Carries a heat sealer's drawer and guides its lift. Datum: press axis and deck top; (x, y) in mm, y rearwards.

- Uprights: inner faces x = ±83; M4 screws at y = ±40, 9 above the top.
- Front wall: rear face y = -70.5; M4 screws at x = ±68, 11 below.
- Rail blocks on top at (±66.5, -46), M3 on 15 x 16.
- Tray: underside 10 above, leaves forwards; its rear edge must stop at y = 165 against a 14 N push.
- Guide bushes below at (±28, 0), 10 mm rods, M3 at ±11.5 in y.
- Drawer motor below at (36, -49), M3 on a 26 square; 14 mm pinion hub passes up.
- Light barriers from below at (-42.5, -39) and (-42.5, 149.5), forks 11.9 x 6.3, adjustable sideways.
- Cable clip below: M4 (-30, 110).
- Load: 30 N down on the open drawer, 227 ahead of the blocks.
- Spills drip here.
- 1,500 a year.

One plate locates rails, pinion and guide bushes, so their positions come from a single laser cut. It is 2 mm DC01 steel, folded, and zinc plated against spills.

- **Load:** 30 N x 0.227 m = 6.8 N m tips the rail blocks. Their middle lies between the front wall's screws and the uprights' front screws, so the moment has a short way into the frame.
- **Side flanges:** turned up to 16 mm above the top. They meet the uprights' screws and stiffen the plate along 227.5 mm.
- **Front flange:** turned down, because the tray leaves over this edge. It takes the front wall's two screws.
- **Rear flange:** turned up. It overlaps the tray's rear edge by 6 mm and is the drawer's inner stop, with no extra part.
- **Holes:** 12 mm for the rods and 16 mm for the pinion's hub leave 1 mm all round. The barriers' windows and slots allow 0.75 mm each way.
- **Threads:** clinch nuts take the M4 screws, since 2 mm of sheet gives them under three turns.

CAD program (build123d, mm):

```python
"""Deck."""

import math
from build123d import *

STRIP, SKIN, SHEET, PLATE = 0.5, 1, 1.5, 2
CLEARANCE = {2: 2.4, 2.9: 3.4, 3: 3.4, 4: 4.5}
CLINCH = {3: (4.2, 6.3, 1.5), 4: (5.4, 7.9, 2)}  # self-clinching nuts: shank, body, height
ADJUST = 2
WIDTH = 178
DEPTH = 327
FLOOR_Z = 15
TOP_Z = 310
FLANGE = 18
SIDE_SCREW_END, LOW_SCREW_Z = 52, 25
FOOT_X = 58
FOOT_YS = (13, 295)
FOOT_WEB = 5
REAR_Y = DEPTH - SKIN - SHEET
BROW_DEPTH = 38
FACE_Y, FACE_Z, FACE_R = -43, 212, 300  # crest and radius of the bowed face
BEZEL_BOSSES = [(79.5, 305, 13), (70, 100, 18)]  # x, z and depth of the hole
KNOB_Z = 243
TILT = 8
BOARD_T = 1.6
KEYS_DOWN = 13
PANEL_SCREWS = [(x, y) for x in (-64, 64) for y in (-8, 45)]
KEYS_SCREWS = [(-18, -11), (18, -11)]
AXIS_Y = 60
FRAME_X = 85
TIE_Y = 40
SHELF_Z = 63
DECK_Z = 140
BRIDGE_Z = 287
BRIDGE_BACK = 52
WALL_Y = -12
INSIDE_X, FLANGE_HOLE = FRAME_X - PLATE, 11
STROKE = 38
LIFT_MOTOR, MOTOR_FLANGE = (56.4, 41, 38.1, 47.14, 5.1, 5), 5  # NEMA 23: square, length, pilot, and spacing, size and depth of the holes
YOKE_Z = SHELF_Z + FLANGE
YOKE_W = 34
ROD_X = 28
ROD_D = 10
ROD_L = 60
BUSH_PCD = 23
TABLE_T = 7
TABLE_Z = YOKE_Z + ROD_L + TABLE_T
EYE_W = 6.3
EYE_FORK = 11.9
EYE_FOOT = 3.1
EYE_HOLES = 19
LIFT_FLAG = (-14, -4.5)
LIFT_EYE_ZS = (YOKE_Z + LIFT_FLAG[0] + 1, YOKE_Z + STROKE + LIFT_FLAG[1] - 1)  # each beam breaks 1 before its stop
TRAVEL = 170
RAIL_X = 66.5
RAIL_HOLES = (-20, 120, 200)
BLOCK_Y = 14
GUIDE_H = 10
TRAY_YS = (-28, 225)
TRAY_T = 8
TRAY_NEST = 4
TRAY_Z = DECK_Z + GUIDE_H + TRAY_T
DRAWER_MOTOR = (35.2, 34, 22, 26, 3, 4.5)  # NEMA 14
PINION_X = 36
PINION_Y = 11
MODULE = 1
TEETH = 20
HUB_D = 14
RACK_HOLES = (4, 115, 150)
PITCH_R = MODULE * TEETH / 2
BRACKET_X = 38
FLAG_X = -42.5
FLAG_YS = (190, 210)
DRAWER_EYE_YS = (FLAG_YS[0] - TRAVEL + 1, FLAG_YS[1] - 0.5)  # the beams break 1 and 0.5 before the stops
LEAF_T = 0.8
LEAF_X = -57
PAN_Z = TRAY_Z - TRAY_NEST
PLATEN_T = 15.5
PLATEN_Z = 210
SET_Y = 14
CUTOUT_Y, CUTOUT_HOLES, EARTH_SCREW = -12, 24, (19, SET_Y)
POST_X = 44
POST_Y = 30
POST_L = 10
SHIELD_Z = PLATEN_Z + PLATEN_T + POST_L + STRIP
CARRIER_T = 6
CARRIER_Z = SHIELD_Z + POST_L
SWITCH_Y = 106
SWITCH_T = 6.4
SWITCH_DOWN = 8.5
INLET = (-45, 58)
EARTH_SPOTS = [(-28, 85), (-8, 85)]
SUPPLY = (-30, 150)
CONTROL = (0, 250)
FAN = (43, 172)
FAN_HOLES = 50
NEUTRAL = (52, 52)
NEUTRAL_HOLES = 28
INLET_FLANGE = 3
CONTROL_W = 130
CONTROL_H = 80
STANDOFF_L = 8
CONTROL_HOLES = [(s * (CONTROL_W / 2 - 5), t * (CONTROL_H / 2 - 5)) for s in (-1, 1) for t in (-1, 1)]
BASE_STUD = (-15, 280)
LUG_T = 0.8
WASHER_T = 0.5
CLIP_T = 2
SIDES = (-1, 1)
FOUR = [(s, t) for s in SIDES for t in SIDES]
DOWN, FRONT, BACK = Rot(180, 0, 0), Rot(90, 0, 0), Rot(-90, 0, 0)
SIDE = {s: Rot(0, 90 * s, 0) for s in SIDES}


def face_y(z):
    return FACE_Y + FACE_R - math.sqrt(FACE_R**2 - (z - FACE_Z) ** 2)


def on_axis(z, x=0, y=0):
    return Pos(x, AXIS_Y + y, z)


def on_rear(spot, x=0, z=0, inward=0):
    return Pos(spot[0] + x, REAR_Y - inward, spot[1] + z)


SHELF_AT, YOKE_AT, DECK_AT, TABLE_AT, TRAY_AT, BRIDGE_AT = (on_axis(z) for z in (SHELF_Z, YOKE_Z, DECK_Z, TABLE_Z, TRAY_Z, BRIDGE_Z))
PAN_AT, PLATEN_AT, SHIELD_AT, CARRIER_AT = (on_axis(z) for z in (PAN_Z, PLATEN_Z, SHIELD_Z, CARRIER_Z))
BRACKET_AT, GUARD_AT = Pos(0, TRAY_YS[0] - PLATE, TRAY_Z), Pos(0, WALL_Y + TRAVEL, TRAY_Z)
PANEL_AT = Pos(0, face_y(KNOB_Z), KNOB_Z) * Rot(90 - TILT, 0, 0)
KEYS_AT = PANEL_AT * Pos(0, 0, -KEYS_DOWN - BOARD_T)
CONTROL_AT = on_rear(CONTROL, inward=STANDOFF_L - SHEET) * FRONT
SWITCH_AT = Pos(INSIDE_X - SWITCH_T / 2, SWITCH_Y, CARRIER_Z - SWITCH_DOWN)
DRAWER_EYES = [Pos(FLAG_X, y, DECK_Z - PLATE - EYE_FOOT) for y in DRAWER_EYE_YS]
LIFT_EYES = [on_axis(z, -INSIDE_X, (PLATE - YOKE_W) / 2) * SIDE[1] * Rot(0, 0, 90) for z in LIFT_EYE_ZS]
BLOCKS = [Pos(s * RAIL_X, BLOCK_Y, DECK_Z) for s in SIDES]
CLIPS = [*(on_axis(BRIDGE_Z - FLANGE_HOLE, x, BRIDGE_BACK) * BACK for x in (-25, 40)), Pos(-56, 10, BRIDGE_Z), Pos(-30, 170, DECK_Z - PLATE) * DOWN]
EARTHS = [*(on_rear(spot) * FRONT * Rot(0, 0, -90 * s) for spot, s in zip(EARTH_SPOTS, SIDES)), Pos(*BASE_STUD, FLOOR_Z + PLATE), PLATEN_AT * Pos(*EARTH_SCREW, PLATEN_T) * Rot(0, 0, 90)]
SCREWS = {
    "Foot screw": ("ISO7045", 4, 10, [Pos(s * FOOT_X, y, FLOOR_Z - FOOT_WEB) * DOWN for s in SIDES for y in FOOT_YS]),
    "Upright screw": ("ISO7380", 4, 8, [on_axis(FLOOR_Z, s * (FRAME_X - FLANGE_HOLE), t * TIE_Y) * DOWN for s, t in FOUR]),
    "Shelf screw": ("ISO7380", 4, 6, [on_axis(SHELF_Z - FLANGE_HOLE, s * FRAME_X, t * 22) * SIDE[s] for s, t in FOUR]),
    "Deck screw": ("ISO7380", 4, 6, [on_axis(DECK_Z - PLATE + FLANGE_HOLE, s * FRAME_X, t * TIE_Y) * SIDE[s] for s, t in FOUR]),
    "Bridge screw": ("ISO7380", 4, 6, [on_axis(BRIDGE_Z - FLANGE_HOLE, s * FRAME_X, t * TIE_Y) * SIDE[s] for s, t in FOUR]),
    "Wall screw": ("ISO7380", 4, 6, [Pos(s * 68, WALL_Y, z - FLANGE_HOLE) * FRONT for s in SIDES for z in (DECK_Z, BRIDGE_Z)]),
    "Lift motor screw": ("ISO4762", 4, 10, [on_axis(SHELF_Z - PLATE - MOTOR_FLANGE, s * LIFT_MOTOR[3] / 2, t * LIFT_MOTOR[3] / 2) * DOWN for s, t in FOUR]),
    "Rod screw": ("ISO4762", 4, 10, [on_axis(YOKE_Z - PLATE, s * ROD_X) * DOWN for s in SIDES]),
    "Table screw": ("ISO10642", 4, 16, [on_axis(TABLE_Z, s * ROD_X) for s in SIDES]),
    "Bush screw": ("ISO7380", 3, 6, [on_axis(DECK_Z, s * ROD_X, t * BUSH_PCD / 2) for s, t in FOUR]),
    "Barrier screw": ("ISO7380", 3, 10, [eye * Pos(t * EYE_HOLES / 2, 0, EYE_FOOT + PLATE) for eye in DRAWER_EYES for t in SIDES]
                      + [eye * Pos(t * EYE_HOLES / 2, 0, -PLATE) * DOWN for eye in LIFT_EYES for t in SIDES]),
    "Drawer motor screw": ("ISO7380", 3, 16, [Pos(PINION_X + s * DRAWER_MOTOR[3] / 2, PINION_Y + t * DRAWER_MOTOR[3] / 2, DECK_Z) for s, t in FOUR]),
    "Block screw": ("ISO7380", 3, 5, [block * Pos(s * 7.5, t * 8, -PLATE) * DOWN for block in BLOCKS for s, t in FOUR]),
    "Rail screw": ("ISO4762", 3, 8, [Pos(s * RAIL_X, y, TRAY_Z - TRAY_T - 3) * DOWN for s in SIDES for y in RAIL_HOLES]),
    "Rack screw": ("ISO7380", 3, 12, [Pos(PINION_X + PITCH_R + 4.6, y, TRAY_Z) for y in RACK_HOLES]),
    "Tab screw": ("ISO7380", 3, 6, [Pos(LEAF_X - 2, y, TRAY_Z + LEAF_T) for y in (FLAG_YS[0] + 4, FLAG_YS[1] - 4)]),
    "Bracket screw": ("ISO7380", 4, 8, [BRACKET_AT * Pos(s * BRACKET_X, FLANGE_HOLE, PLATE) for s in SIDES]),
    "Guard screw": ("ISO7380", 4, 8, [GUARD_AT * Pos(s * BRACKET_X, FLANGE_HOLE, SKIN) for s in SIDES]),
    "Door screw": ("TAPPING", 2.9, 9.5, [BRACKET_AT * Pos(s * 50, PLATE, z) * BACK * Rot(0, 0, 90) for s in SIDES for z in (14, 38)]),
    "Platen screw": ("ISO4762", 4, 35, [on_axis(CARRIER_Z + CARRIER_T, s * POST_X, t * POST_Y) for s, t in FOUR]),
    "Cut-out screw": ("ISO7045", 3, 6, [on_axis(PLATEN_Z + PLATEN_T + STRIP, s * CUTOUT_HOLES / 2, CUTOUT_Y) for s in SIDES]),
    "Earth screw": ("ISO7045", 4, 8, [EARTHS[-1] * Pos(0, 0, WASHER_T + LUG_T)]),
    "Switch screw": ("ISO7045", 2, 12, [SWITCH_AT * Pos(SWITCH_T / 2 + PLATE, t * 4.75, 0) * SIDE[1] for t in SIDES]),
    "Bezel screw": ("TAPPING", 2.9, 9.5, [Pos(s * x, WALL_Y + SHEET, z) * BACK for s in SIDES for x, z, _ in BEZEL_BOSSES]),
    "Panel screw": ("TAPPING", 2.9, 9.5, [KEYS_AT * Pos(x, y) * DOWN for x, y in PANEL_SCREWS + KEYS_SCREWS]),
    "Brow screw": ("TAPPING", 2.9, 9.5, [Pos(s * 45, BROW_DEPTH / 2, TOP_Z - SKIN) * DOWN for s in SIDES]),
    "Rear screw": ("ISO7380", 4, 6, [Pos(s * 50, REAR_Y + SHEET, LOW_SCREW_Z) * BACK for s in SIDES]),
    "Inlet screw": ("ISO7045", 3, 10, [on_rear(INLET, s * 18, inward=-SHEET - INLET_FLANGE) * BACK for s in SIDES]),
    "Fan screw": ("ISO7045", 3, 10, [on_rear(FAN, s * FAN_HOLES / 2, t * FAN_HOLES / 2, -SHEET) * BACK for s, t in FOUR]),
    "Terminal screw": ("ISO7045", 3, 10, [on_rear(NEUTRAL, s * NEUTRAL_HOLES / 2, inward=-SHEET) * BACK for s in SIDES]),
    "Supply screw": ("ISO7045", 3, 5, [on_rear(SUPPLY, z=t * 27.5, inward=-SHEET) * BACK for t in SIDES]),
    "Clip screw": ("ISO7380", 4, 8, [clip * Pos(0, 0, CLIP_T) for clip in CLIPS]),
    "Board screw": ("ISO7045", 3, 6, [CONTROL_AT * Pos(x, y, BOARD_T) for x, y in CONTROL_HOLES]),
    "Side screw": ("ISO7045", 4, 8, [Pos(s * WIDTH / 2, y, LOW_SCREW_Z) * SIDE[s] for s in SIDES for y in (SIDE_SCREW_END, DEPTH - SIDE_SCREW_END)]),
    "Flange screw": ("ISO7045", 3, 6, [Pos(s * 80, DEPTH, z) * BACK for s in SIDES for z in (60, 250)]),
    "Cover screw": ("ISO7045", 3, 6, [Pos(s * 50, DEPTH, TOP_Z - 9) * BACK for s in SIDES]),
}


def screws_in(at, name):
    """The places of these screws, seen from a piece that stands at `at`."""
    return [at.inverse() * place for place in SCREWS[name][3]]


def holes(at, clear=(), tapped=(), clinched=(), slotted=()):
    """Clearance holes, tapped holes, holes for clinch nuts and slots for the named screws, in the piece being built."""
    for name in (*clear, *tapped, *clinched):
        _, d, length, _ = SCREWS[name]
        with Locations(*screws_in(at, name)):
            Hole((d if name in tapped else CLINCH[d][0] if name in clinched else CLEARANCE[d]) / 2, length + 4)
    for name in slotted:
        _, d, length, _ = SCREWS[name]
        with Locations(*screws_in(at, name)):
            Box(ADJUST, CLEARANCE[d], 2 * length, mode=Mode.SUBTRACT)
            with GridLocations(ADJUST, 0, 2, 1):
                Hole(CLEARANCE[d] / 2, length)


def folded(plane, points, thick, start, end, radius=None):
    """Bent sheet: points follow one face in the plane, the metal lies to their left, and it runs from start to end along the plane's normal."""
    path, radius = [Vector(point) for point in points], radius or thick
    ways = [(b - a).normalized() for a, b in zip(path, path[1:])]
    left = lambda way, far: Vector(-way.Y, way.X) * far
    with BuildPart() as strip:
        with BuildSketch(plane.offset(start)):
            with BuildLine():
                for skin in (0, thick):
                    last = path[0] + left(ways[0], skin)
                    for corner, a, b in zip(path[1:], ways, ways[1:]):
                        setback = (radius + thick * (a.cross(b).Z > 0)) * math.tan(math.radians(a.get_angle(b) / 2))
                        leg = Line(last, corner - a * setback + left(a, skin))
                        last = TangentArc(leg @ 1, corner + b * setback + left(b, skin), tangent=a) @ 1
                    Line(last, path[-1] + left(ways[-1], skin))
                for k in (0, -1):
                    Line(path[k], path[k] + left(ways[k], thick))
            make_face()
        extrude(amount=end - start, dir=plane.z_dir)
    return strip.part


ALONG_X, ALONG_Y = Plane.YZ, Plane((0, 0, 0), (0, 0, 1), (0, 1, 0))  # sections in (y, z) and in (z, x)
RELIEF = 2 * PLATE + 1  # a flange ends this far short of the next one's outer face

front, back, top = WALL_Y + SHEET - AXIS_Y, TRAY_YS[1] + PLATE - AXIS_Y, FLANGE - PLATE
with BuildPart() as deck:
    add(folded(ALONG_Y, [(top, INSIDE_X), (-PLATE, INSIDE_X), (-PLATE, -INSIDE_X), (top, -INSIDE_X)], PLATE, front + RELIEF, back - RELIEF))
    add(folded(ALONG_X, [(front + PLATE, -FLANGE), (front + PLATE, -PLATE), (back, -PLATE), (back, top)], PLATE, RELIEF - INSIDE_X, INSIDE_X - RELIEF))
    with Locations((-ROD_X, 0), (ROD_X, 0)):
        Hole(ROD_D / 2 + 1)
    with Locations((PINION_X, PINION_Y - AXIS_Y)):  # the pinion's teeth roof this hole
        Hole(HUB_D / 2 + 1)
    with BuildSketch():
        with Locations(*[(FLAG_X, y - AXIS_Y) for y in DRAWER_EYE_YS]):  # the light barriers reach up through these, and can be set sideways
            Rectangle(EYE_FORK + 1.5, EYE_W + 0.6)
            SlotCenterToCenter(EYE_HOLES + 1.5, CLEARANCE[3])
    extrude(amount=-PLATE, mode=Mode.SUBTRACT)
    holes(DECK_AT, ["Block screw", "Drawer motor screw", "Bush screw"], clinched=["Deck screw", "Wall screw", "Clip screw"])

result = deck.part
```
